- Rear wall of the leak sump under a wafer dryer, between the sump and an open drain box behind it.
- Datum: middle of the lower edge, seen from behind, x to the right. The sump is 250 mm wide and 98 mm high, up to the base's underside.
- Two side walls and a floor, all 6.35 mm polypropylene, end 4.85 mm in front of the wall's rear plane.
- A drain hose, 41.3 mm outside, passes at x = -72. It slopes 10° down to the rear; its middle is 79 mm high at the rear plane. It comes down from above with the wash chamber.
- The sump must empty at floor level into a duct behind the wall, 10 mm wide and 8 mm high, standing on 6.35 mm at x = -74.
- If the duct blocks, water must overflow into the drain box.
- Seams must be watertight; 150 a year.

The wall must seal on three edges and still let a hose and the sump's water through. It is routed from 6.35 mm polypropylene sheet, so it welds to its neighbours.

- **Rebates:** 6.35 mm wide and 1.5 mm deep along both sides and the bottom of the inner face. They locate the side walls and the floor for welding.
- **Hose notch:** 46 mm wide and open at the top, because the hose comes down from above. This leaves 2.35 mm on each side. The round bottom lies 55 mm up, about 3 mm under the sloping hose.
- **Overflow:** a saddle welded to the inner face holds the hose and closes the gap under it. Water therefore has to rise more than 80 mm above the floor before it runs past the hose into the drain box.
- **Drain hole:** 8 mm across, centred 9.85 mm up at x = -74. Its lowest point is 0.5 mm below the floor's surface, so no sill holds water back. It is drilled in a jig.

The part in CadQuery (millimetres):

```python
"""Sump back. The origin is the middle of the inner face, 49 mm above the lower edge; x is to the right seen from behind, y up, z to the rear."""

import cadquery as cq

SHEET = 6.35
DECK_Z = 580
TONGUE = 1.5
SUMP_W = 250
SUMP_Z = 482
NOTCH_X, NOTCH_W, NOTCH_Z = -72, 46, 560
OUTLET_AT = (-74, -40)
SUMP_DRAIN_D = 8
SUMP_DRAIN_H = SHEET + 3.5


def panel(width, depth, thickness, left=0.0, right=0.0, low=0.0, high=0.0):
    """With rebates of these widths along its edges, in the face z = 0."""
    sheet = (
        cq.Workplane("XY", origin=(0, 0, TONGUE))
        .rect(width, depth)
        .extrude(thickness - TONGUE)
    )
    return (
        cq.Workplane("XY")
        .moveTo((left - right) / 2, (low - high) / 2)
        .rect(width - left - right, depth - low - high)
        .extrude(TONGUE)
        .union(sheet)
    )


SUMP_H = DECK_Z - SUMP_Z


def make_sump_back():
    return (
        make_sump_front()
        .pushPoints([(NOTCH_X, SUMP_H / 2)])
        .slot2D(2 * (DECK_Z - NOTCH_Z) + NOTCH_W, NOTCH_W, 90)
        .cutBlind(SHEET)
        .pushPoints([(OUTLET_AT[0], SUMP_DRAIN_H - SUMP_H / 2)])
        .circle(SUMP_DRAIN_D / 2)
        .cutBlind(SHEET)
    )


def make_sump_front():
    return panel(SUMP_W, SUMP_H, SHEET, left=SHEET, right=SHEET, low=SHEET)


result = make_sump_back()
```
